- Fine filter inside a pool robot's lift-out basket. It catches silt before the mesh on the basket's walls clogs, and the owner rinses it by hand.
- Datum: the basket's floor, inside.
- Basket: 192 x 98 mm inside at the floor, 201 x 107 mm at 165 mm up, corners of 7 to 11 mm radius. The lid's rim comes down to 165.6 mm.
- Water comes up through a block on the floor, 181 x 40 mm and 41 mm high, and leaves sideways through windows in all four walls, 465 cm² in total.
- Flow about 12 m³/h, from the inside outward.
- At least 2 litres must stay free for leaves and sand.
- Sold as a spare too; 30,000 a year for new robots.

The water leaves through the walls, so the filter should cover the walls and nothing else. A sleeve open at top and bottom does that, and it slips over the inlet block.

I make it from reticulated foam sheet, 5 mm thick with 60 pores to the inch. A block moulded to shape would have a closed skin; cut sheet is open throughout. A steel-rule die cuts one flat blank, which is wrapped round a tapered form and heat-seamed once, in the middle of the back.

The sleeve is 0.2 mm a side larger than the basket, so it stays up by itself, and the flow then presses it on the windows. No frame or clips are needed, and the owner just pulls it out. It is 165 mm high and ends just under the lid's rim. At 5 mm it passes the inlet block's ends by about 1 mm, and roughly 2.6 litres stay free for dirt.

CAD program (build123d, mm):

```python
"""Filter sponge. Fine filter of reticulated foam sheet, seamed into a sleeve. It lines the basket, so that the flow presses it on the walls and the mesh.
The basket's inside floor is at z = 21.4, not at z = 0."""

import math
from build123d import *

CUT = Mode.SUBTRACT
CHASSIS_WALL = 3
FLOOR_Z = 16
FLOOR_TOP = FLOOR_Z + CHASSIS_WALL
BASKET, BASKET_Z, BASKET_R = (206, 112), (FLOOR_TOP, 192), 14
BASKET_WALL = 2.4
BASKET_DRAFT = 1.5
SPONGE_T, SPONGE_R, SPONGE_Z = 5, 10, (FLOOR_TOP + BASKET_WALL, BASKET_Z[1] - 5.5)  # from the basket's floor to its cover's spigot


def outline(corners):
    """A face through corners (u, v) or (u, v, radius)."""
    points, edges, ends = [Vector(c[0], c[1]) for c in corners], [], []
    for k, corner in enumerate(corners):
        here = points[k]
        a, b = (points[k - 1] - here).normalized(), (points[(k + 1) % len(points)] - here).normalized()
        radius, half = corner[2] if len(corner) > 2 else 0, math.radians(a.get_angle(b)) / 2
        ends.append((here + a * (radius / math.tan(half)), here + b * (radius / math.tan(half))))
        if radius:
            edges.append(Edge.make_three_point_arc(ends[k][0], here + (a + b).normalized() * (radius / math.sin(half) - radius), ends[k][1]))
    edges += [Edge.make_line(ends[k - 1][1], ends[k][0]) for k in range(len(ends))]
    face = Face(Wire(edges))
    return face if face.normal_at().Z > 0 else -face


def oblong(length, width, radius=0, at=(0, 0)):
    return outline([(at[0] + i * length / 2, at[1] + j * width / 2, radius) for i, j in ((-1, -1), (1, -1), (1, 1), (-1, 1))])


def level(z, *faces):
    """Sketches laid at that height, to be lofted."""
    return Sketch([Pos(0, 0, z) * face for face in faces])


def basket_size(z, by=0):
    """Length, width and corner radius at that height, so far outside the basket's walls."""
    by -= (BASKET_Z[1] - z) * math.tan(math.radians(BASKET_DRAFT))
    return BASKET[0] + 2 * by, BASKET[1] + 2 * by, BASKET_R + by


def sponge_size(z, depth=0):
    """The sponge is cut 0.2 a side larger than the basket's inside."""
    return *basket_size(z, 0.2 - BASKET_WALL - depth)[:2], SPONGE_R - depth


with BuildPart() as sponge:
    loft([level(z, oblong(*sponge_size(z))) for z in SPONGE_Z], ruled=True)
    loft([level(z, oblong(*sponge_size(z, SPONGE_T))) for z in SPONGE_Z], ruled=True, mode=CUT)

result = sponge.part
```
